A small light on the right of the robot's shoulder glows blue, to show people ahead that it is active. This is its lens.

- It closes an opening in a 3 mm wall and lies flush with both its faces. Seen from straight ahead, the opening is a triangle with corners at (0, 0), (56, 0) and (60, 20.5) mm and 1 mm radii; its sides run straight back.
- The wall turns away from the front by 18 degrees toward the outer side, and leans back 11 degrees.
- Glue holds the lens in the opening.
- An LED strip, 40 x 8 x 1.5 mm and 0.5 W, is glued to its back. The strip's upper inner corner reaches past the lens's slanting edge, by about 9 x 3 mm, and lies on the back of the wall.

It is used indoors, at about waist height, where trays and bags knock against it. Quantity: 2,000 a year.

Knocks rule out a brittle clear plastic, so the lens is polycarbonate, tinted blue in the mass. It is moulded face up.

It is 3 mm thick like the wall, and both faces follow the wall's turn and lean, so nothing stands proud in front and the strip has a flat seat behind. The outline is 0.1 mm smaller than the opening all round, which is the glue line.

The outer face has eight upright grooves, 1 mm wide, 0.5 deep and 5 mm apart. They leave 2.5 mm of material under them.

CAD program (CadQuery, mm):

```python
"""Right shoulder lens, where it sits on the robot: x to the right as seen from ahead, y to the rear, z up from the floor. The brief's corner (0, 0) is at x = 128, z = 1059.5."""

import cadquery as cq

WALL = 3
BOND = 0.1  # glue line
LID_TOP = 1057
NOSE, NOSE_LEAN = [(0, 10), (112, 10), (212, 43)], 0.2
SHOULDER_LIGHT = [(128, 1059.5), (184, 1059.5), (188, 1080)]

NOSE_ALONG = cq.Vector(NOSE[2][0] - NOSE[1][0], NOSE[2][1] - NOSE[1][1], 0)
NOSE_WAY = cq.Vector(NOSE_ALONG.y, -NOSE_ALONG.x, 0).normalized() + cq.Vector(0, 0, NOSE_LEAN)

# The shoulder's slanted front face, leaning back
nose = cq.Workplane(cq.Plane(origin=(*NOSE[1], LID_TOP), xDir=NOSE_ALONG, normal=NOSE_WAY))


def shoulder_light(inset=0):
    return (
        cq.Workplane("XZ")
        .polyline(SHOULDER_LIGHT).close()
        .offset2D(-inset)
        .extrude(-60)
        .edges("|Y").fillet(1 - inset)
    )


wall = nose.rect(400, 400).extrude(-WALL)

# Grooves, 0.5 deep in the front face
grooves = (
    cq.Workplane("XZ")
    .pushPoints([(x, 1070) for x in range(146, 184, 5)])
    .rect(1, 40)
    .extrude(-60)
    .intersect(nose.workplane(offset=-0.5).rect(400, 400).extrude(60))
)

lens = shoulder_light(BOND).intersect(wall).cut(grooves)

result = lens
```
